- Top rail of a balance's glass draught shield, one on each side, the left side mirrored. It guides a side door and one edge of the top door.
- Datum: x from the shield's centre line, y from the rail's front end, z from its seat.
- Seat: roof flange on a post, y 166 to 239. The rail is free in front of it. Two keys on the flange, 4.1 mm wide and 1.7 mm high, stand on x 82.5 at y 169 to 177 and 228 to 236; they enter the neck of the nut slot and keep the rails parallel.
- Two M4 tie rods from below at x 82.5, y 187.6 and 221.6, tips at z 7; nuts 7 mm across flats, 3.2 mm high.
- Side door: 3 mm glass, x 91 to 94, top edge z 5.9; stands on a track below.
- Top door: 3 mm glass, 196 mm long, 0.25 kg; underside z 9.2, edge x 84.5. Its front edge slides from y −3 to 152.
- Front cap: tongue 6.6 x 4 x 22 mm, centred on x 89.8, top z 13.1; latch on x 82.5 with a 6.7 mm barb at y 15, catching downward.
- Rear end open to the hand.
- 16,000 a year.

Two door grooves, a nut slot and a port for the cap's tongue all run lengthwise, so the rail is an extrusion in 6063-T6, 22 x 16.5 mm and 247.6 mm long.

Left and right would be mirror images. I drill the holes for rods and latch at both ends instead, and one rail turned end for end serves both sides. That costs three more holes and saves a second part.

The side door's groove is 3.6 mm wide and leaves 1.25 mm above the glass, so the door's weight stays on its track. The top door's groove is 3.5 mm high and closed above. It has to be: fully open, the door's centre lies at y 250, 2.5 mm behind the rail's end, and the groove's roof keeps it from tipping.

The nuts slide into a slot 7.3 mm wide, which keeps them from turning. Holes of 4.1 mm take the rods' tips and fix the rail lengthwise. The sawn ends are tumbled before powder coating, because a hand can touch the rear one.

CAD program (build123d, mm):

```python
"""Rail, as it lies on the right side. Its y = 0 is the middle of its length, 123.8 behind the front end; x and z are the brief's.
The constants give y and z as places in the whole balance."""

from build123d import *

glass, play, cap_t = 3, 0.3, 3
door_x = 91
door_top = 343.4
head_room = 1.25
pane_y = cap_t + 0.2
rail_y, rail_end, rail_z, rail_top = pane_y + glass + 0.2, 254, 337.5, 354
rail_in, rail_out, rail_crown = 75, 97, 80
lid_x, lid_z = 84.5, 346.7
tongue_x, tongue_size, tongue_top = 89.8, (6.6, 4, 22), 350.6  # a cap's tongue: width, height, length in the rail
latch_l = 15
latch_hole = 7
rod_x = 82.5
rod_y = (194, 228)
rod_top = 344.5
nut_z = rail_z + 2
neck_w, nut_slot = 4.4, (7.3, 3.5)  # slot for their nuts in the rail


def outline(corners, plane=Plane.XY):
    """A face through corners (u, v) or (u, v, radius)."""
    with BuildSketch(plane) as sketch:
        Polygon(*[c[:2] for c in corners], align=None)
        for u, v, radius in (c for c in corners if len(c) == 3):
            fillet(sketch.vertices().sort_by_distance((u, v))[0], radius)
    face = sketch.sketch.face()
    return face if face.normal_at().dot(plane.z_dir) > 0 else -face


def turned(profile):
    """A round piece from its half section (radius, z)."""
    with BuildPart() as piece:
        revolve(outline(profile, Plane.XZ), Axis.Z)
    return piece.part


port_w, port_z = tongue_size[0] + 0.4, tongue_top - tongue_size[1] - play
rail_mid = (rail_y + rail_end) / 2
rail_holes = [(s * (y - rail_mid), d, depth) for s in (-1, 1)
              for y, d, depth in ((rail_y + latch_l, latch_hole, nut_z + play - rail_z), *[(y, 4.1, rod_top - rail_z) for y in rod_y])]


def rail_section():
    """Grooves for the side door and the top door; a slot for the tie rods' nuts and a port for the cap."""
    h = rail_top - rail_z
    with BuildSketch() as section:
        add(outline([(rail_in, 0, 0.5), (rail_out, 0, 0.5), (rail_out, h, 1.2), (rail_crown, h, 1.2), (rail_in, 4.5, 2)]))
        for x0, x1, z0, z1 in ((door_x - play, door_x + glass + play, rail_z, door_top + head_room), (rail_in, lid_x + 0.4, lid_z, lid_z + glass + 0.5),
                               (rod_x - neck_w / 2, rod_x + neck_w / 2, rail_z, nut_z), (rod_x - nut_slot[0] / 2, rod_x + nut_slot[0] / 2, nut_z, nut_z + nut_slot[1]),
                               (tongue_x - port_w / 2, tongue_x + port_w / 2, port_z, tongue_top)):
            with Locations((x0, z0 - rail_z)):
                Rectangle(x1 - x0, z1 - z0, align=Align.MIN, mode=Mode.SUBTRACT)
    return section.sketch


with BuildPart() as rail:
    extrude(Plane.XZ * rail_section(), (rail_end - rail_y) / 2, both=True)
    for y, d, depth in rail_holes:
        add(Pos(rod_x, y) * turned([(0, 0), (d / 2, 0), (d / 2, depth), (0, depth + 0.3 * d)]), mode=Mode.SUBTRACT)

result = rail.part
```
